At one end of an HO (1:87) tank car a post carries a hand-brake wheel. It is an ornament and does not turn, but it stands at the end of the car, where fingers catch it.

Requirements, from the post's outer face and the axis of its hole:

- The hole is 1.4 mm across and passes through the post, which is 1.1 mm thick.
- The post's head is 3.4 mm wide and 4.6 mm high, and the rim should stand clear of it.
- The deck lies 11 mm below the axis.
- The wheel should pass for one of 0.5 to 0.65 m at full size.
- Yearly need: 20,000.

At 1:87 the full-size range gives 5.7 to 7.5 mm; the wheel is 6.6 mm across. It is moulded in HIPS, which can be cemented into the post.

True-scale spokes would be too thin to fill and would snap under a finger. Rim and five spokes are therefore 0.8 mm wide and 0.8 mm thick.

A 2 mm hub holds the rim 0.6 mm in front of the post, so the wheel reads as a separate part. Behind the hub a 1.2 mm peg, 1.1 mm long, fills the depth of the hole and ends flush at the back. It has 0.1 mm all round for cement.

The rim's back is one flat plane, where a two-plate mould can part.

The part in FreeCAD (millimetres):

```python
"""Brake wheel. Spoked rim, with a peg behind the hub."""

import FreeCAD as App
import Part
from FreeCAD import Vector

STAND_T = 1.1
HANDWHEEL_D, HANDWHEEL_T, HANDWHEEL_BACK, HANDWHEEL_PEG, SPOKES = 6.6, 0.8, 0.6, 1.2, 5

base = Vector(0, 0, HANDWHEEL_BACK)
wheel = Part.makeCylinder(HANDWHEEL_D / 2, HANDWHEEL_T, base).cut(
    Part.makeCylinder(HANDWHEEL_D / 2 - HANDWHEEL_T, HANDWHEEL_T, base)
)

spoke_length = HANDWHEEL_D / 2 - HANDWHEEL_T
spoke = Part.makeBox(
    spoke_length,
    HANDWHEEL_T,
    HANDWHEEL_T,
    Vector(HANDWHEEL_D / 4 - spoke_length / 2, -HANDWHEEL_T / 2, HANDWHEEL_BACK),
)
spokes = [
    spoke.rotated(Vector(0, 0, 0), Vector(0, 0, 1), i * 360 / SPOKES)
    for i in range(SPOKES)
]

hub = Part.makeCylinder(1, HANDWHEEL_BACK + HANDWHEEL_T)
peg = Part.makeCylinder(HANDWHEEL_PEG / 2, STAND_T, Vector(0, 0, -STAND_T))

result = wheel.multiFuse(spokes + [hub, peg]).removeSplitter()
Part.show(result)
```
